A mini computer has to sit on a 3 mm deck inside a robot, and be removable from above with the deck in place. It is 117 mm wide, 112 mm deep and 54 mm high, weighs 0.65 kg, and has four M4 threads, 8 mm deep, in its underside on a 75 x 75 mm square.

Below it the deck has an opening 98 mm wide and 110 mm deep for cooling air; keep most of that open. The deck offers four M4 threads on the same centre, 75 mm apart across the width and 140 mm apart front to back. Reckon with jolts of 3 g. Design the piece that joins the two; we'll use a pair per robot and build one robot a year.

The computer's own threads face down, where no key reaches them from above. So each strap is screwed to the computer on the bench and stands out in front and behind, where its end screws are driven from above.

It is a flat 3 mm 5052 bar, laser cut, 156 x 16 mm, with 4.5 mm holes at 75 and 140 mm. The end holes lie 14 mm clear of the case, enough for screw head and key. The heads under the strap hang in the deck's opening, so the strap still lies flat. An M4 x 8 screw leaves 5 mm in the computer's thread.

Two narrow bars cover only 32 mm of the opening's 98 mm width. At 3 g each inner screw loads the strap with 4.8 N, 32.5 mm from the end screw: 156 N mm, or 9 MPa across the hole.

The part in build123d (millimetres):

```python
"""Computer strap. Goes under the computer, on two holes of its VESA 75 pattern, and stands out at both ends."""

from build123d import *

VESA = 75  # VESA 75, M4
PLATE_T = 3  # thickness of the strap
CLEAR = {3: 3.4, 4: 4.5, 5: 5.5, 6: 6.6, 8: 9}  # clearance holes
EAR_W, COMPUTER_STRAP_FIX = 16, 140  # width of the strap, and pitch of its end holes


def grid(at, pitch):
    """Corners of a hole pattern; a pitch of 0 gives one row."""
    return sorted({(at[0] + i * pitch[0] / 2, at[1] + j * pitch[1] / 2) for i in (-1, 1) for j in (-1, 1)})


with BuildPart() as strap:
    with BuildSketch():
        RectangleRounded(EAR_W, COMPUTER_STRAP_FIX + EAR_W, 3)
        with Locations(*grid((0, 0), (0, VESA)), *grid((0, 0), (0, COMPUTER_STRAP_FIX))):
            Circle(CLEAR[4] / 2, mode=Mode.SUBTRACT)
    extrude(amount=PLATE_T)

result = strap.part
```
